Half of a hinged hoop that clamps two round flanges together, this part also carries the latch's lever and a padlock. From the hoop's axis and mid-plane: the flanges are 135 mm across and together 10.5 mm thick at the rim, with 15° backs that run in to 60.5 mm radius, and they push apart with 2.1 kN round the full circle; the other half's 4.4 mm thick tongue hinges on a 4 mm pin, knurled to 4.2 mm at one end, 79 mm out at 180°. The lever, also with 4.4 mm tongues, turns on another such pin 82.6 mm out at 8.4° and folds along the hoop to a padlock point 82 mm out at 56°, for a 5 mm shackle, while the latch pulls with 400 N; outdoor use from -40 to +60 °C, 20,000 a year.

The latch's 400 N loads the groove's cheeks harder than the flanges' 2.1 kN: without friction, 400 / (2 × 64 × tan 15°) = 11.7 N/mm. It acts about 5.3 mm from the cheeks' root, so at 3.5 mm thick they see 6 × 11.7 × 5.3 / 3.5² = 30 MPa. Glass-filled nylon bears that, does not rust, and lets half ring and lugs be moulded in one piece.

The V groove has the flanges' own 15° slope and is 0.05 mm tight on each side. Pulling the hoop shut therefore wedges the flanges together and leaves the latch under tension. The half stops 1.1 mm short of the split line, so the two halves never meet before the flanges are tight.

Three forks carry hinge, lever and padlock. Their slots are 4.8 mm wide for 4.4 mm tongues, with 3.6 mm cheeks that hold the pressed-in pins. The padlock's fork is flared at its mouth to lead the lever in, and its hole is 5.5 mm.

The model, in CadQuery:

```python
"""Lever half."""

import cadquery as cq
from math import atan2, cos, degrees, dist, radians, sin, tan


def polar(r, angle):
    return r * cos(radians(angle)), r * sin(radians(angle))


FLANGE_R = 67.5
BASE_RIM, DOME_RIM = 3, 7.5
WEDGE, WEDGE_R = tan(radians(15)), 60.5  # slope of the flanges' backs and of the hoop's groove, steep enough to let go
HOOP_LIP, HOOP_GROOVE, HOOP_R, HOOP_WALL, HOOP_GAP = WEDGE_R + 0.5, 69.5, 73.5, 3.5, 2.2
GRIP = 0.05  # each lip is tight on its flange, so that the shut latch stretches the hoop by 1.2
HOOP_MOUTH = (BASE_RIM + DOME_RIM) / 2 + (FLANGE_R - HOOP_LIP) * WEDGE - GRIP
TONGUE = 2.2
FORK = 6
FORK_R = 5
PLAY = 0.2
HOOP_PIN = 4
LEVER_R = 82
LOCK_ANGLE = 56
LOCK_HOLE = 5.5
HINGE = (-79, 0)
FULCRUM = polar(82.6, 8.4)
LEAD_IN = 1.3
LOCK = polar(LEVER_R, LOCK_ANGLE)


def bar(a, b, width):
    """A round-ended bar between two points, as thick as a fork."""
    angle = degrees(atan2(b[1] - a[1], b[0] - a[0]))
    return (
        cq.Workplane("XY")
        .moveTo((a[0] + b[0]) / 2, (a[1] + b[1]) / 2)
        .slot2D(dist(a, b) + width, width, angle)
        .extrude(FORK, both=True, taper=1)
    )


def half_ring(side, lugs):
    """One half of the hoop, on the +y or -y side, with its lugs."""
    high, low = HOOP_MOUTH + HOOP_WALL, HOOP_MOUTH - (HOOP_GROOVE - HOOP_LIP) * WEDGE
    edge = high - (HOOP_R - HOOP_LIP) * WEDGE
    section = (
        cq.Sketch()
        .polygon([
            (0, -high), (HOOP_LIP, -high), (HOOP_R - 0.15, -edge), (HOOP_R, 0),
            (HOOP_R - 0.15, edge), (HOOP_LIP, high), (0, high), (0, -high),
        ])
        .vertices(">>X[-2]")
        .fillet(1.5)
    )
    ring = cq.Workplane("XZ").placeSketch(section).revolve(360, (0, 0, 0), (0, 1, 0))
    other_half = cq.Workplane("XY").box(4 * HOOP_R, 4 * HOOP_R, 4 * HOOP_R).translate((0, side * (HOOP_GAP / 2 - 2 * HOOP_R), 0))
    groove = [(0, high), (HOOP_LIP + 0.1, high), (HOOP_LIP, HOOP_MOUTH), (HOOP_GROOVE, low)]
    hollow = (
        cq.Workplane("XZ")
        .polyline([(r, -z) for r, z in groove] + groove[::-1])
        .close()
        .revolve(360, (0, 0, 0), (0, 1, 0))
    )
    return ring.cut(other_half).union(lugs).cut(hollow)


def lock_funnel():
    """Flares the padlock fork's mouth, and guides the lever in."""
    gap, start, run = TONGUE + PLAY, LEVER_R + FORK_R - 1.5 * LEAD_IN, 45
    return (
        cq.Workplane("XZ")
        .polyline([(start, -gap), (start + run, -gap - run / 1.5), (start + run, gap + run / 1.5), (start, gap)])
        .close()
        .extrude(run, both=True)
        .rotate((0, 0, 0), (0, 0, 1), LOCK_ANGLE)
    )


# for the hinge, the lever and a padlock
forks = (
    bar(HINGE, polar(HOOP_GROOVE, 168), 2 * FORK_R)
    .union(bar(FULCRUM, polar(HOOP_GROOVE, 7.5), 2 * FORK_R))
    .union(bar(LOCK, polar(HOOP_GROOVE, LOCK_ANGLE + 2), 2 * FORK_R))
    .cut(cq.Workplane("XY").box(4 * HOOP_R, 4 * HOOP_R, 2 * (TONGUE + PLAY)))
    .cut(lock_funnel())
)
for at, d in ((HINGE, HOOP_PIN), (FULCRUM, HOOP_PIN), (LOCK, LOCK_HOLE)):
    forks = forks.cut(cq.Workplane("XY").moveTo(*at).circle(d / 2).extrude(FORK, both=True))

result = half_ring(1, forks)
```
